Turning the knob of a gas regulator must compress its setting spring. Needed: the part that joins the knob to the spring's button. Heights are from the button's contact face, with the spring just touched.

- Button, brass: dimple 6.5 mm wide and 1.5 mm deep, floor at 0; pushes up with at most 740 N.
- Bonnet, brass: 25 mm room up to 5.5 mm, then an M10 × 1 thread up to 15.5 mm. 
- Travel: 6.75 mm inward, where the knob stops it; outward 1 mm, where this part must stop itself.
- Knob: M10 × 1 insert from 22.2 to 32.2 mm, then a 5 mm lock nut. The part must be kept from turning while the nut is tightened.
- A cover closes the knob at 38.9 mm.
- Hand torque 3 N·m at most; the setting must not creep.
- Greased, in outside air, -40 to +74 °C.
- 1,000 a year.

I turn this screw from 303 bar, which machines freely, does not rust in outside air and runs in brass threads without galling.

With a friction of 0.1, full setting takes 740 × (0.16 + 0.54 + 0.18) = 650 N·mm for lift, thread and tip. The thread climbs at only 2 degrees, so friction holds the setting.

The 6 mm tip drops into the button's dimple. Above it a collar, 14 mm across and 2 mm thick, ends at 4.5 mm. That is one turn below the bonnet's ceiling, so the screw cannot be wound out of the front.  A 2 mm groove above the collar lets the threading tool run out.

The length of 37.5 mm brings the end just past the lock nut and 1.4 mm short of the cover. A 4 mm hexagon socket in that end, broached 4 mm deep, takes the key that holds the screw while the nut is jammed.

CAD program (CadQuery, mm):

```python
"""Adjusting screw."""

import math

import cadquery as cq

DRILL_POINT = 0.18
RELIEF_W = 2
RELIEF_CUT = 1.4
EDGE, LEAD = 0.3, 0.7  # a broken edge; the lead of a thread
SCREW_D, SCREW_L, TIP_D, TIP_L, STOP_D, STOP_H, KEY_AF, KEY_DEPTH = 10, 37.5, 6, 2.5, 14, 2, 4, 4


def drilled(d, depth, top):
    """A blind hole down from the height top, with the drill's point."""
    return (
        cq.Workplane("XZ")
        .polyline([
            (0, top),
            (d / 2, top),
            (d / 2, top - depth),
            (0, top - depth - DRILL_POINT * d),
        ])
        .close()
        .revolve(360, (0, 0), (0, 1))
    )


collar_top = TIP_L + STOP_H
screw = (
    cq.Workplane("XY")
    .circle(TIP_D / 2).extrude(TIP_L)
    .faces(">Z").workplane().circle(STOP_D / 2).extrude(STOP_H)
    .faces(">Z").workplane().circle((SCREW_D - RELIEF_CUT) / 2).extrude(RELIEF_W)
    .faces(">Z").workplane().circle(SCREW_D / 2).extrude(SCREW_L - collar_top - RELIEF_W)  # M10 x 1
)
screw = screw.faces("<Z").edges().chamfer(EDGE)
screw = screw.faces(">Z").edges().chamfer(LEAD)
screw = screw.cut(drilled(KEY_AF, KEY_DEPTH + 1.5, SCREW_L))

hexagon = (
    cq.Workplane("XY", origin=(0, 0, SCREW_L - KEY_DEPTH))
    .polygon(6, KEY_AF / math.cos(math.pi / 6))
    .extrude(KEY_DEPTH)
)
screw = screw.cut(hexagon)  # holds it while the nut is jammed

result = screw
```
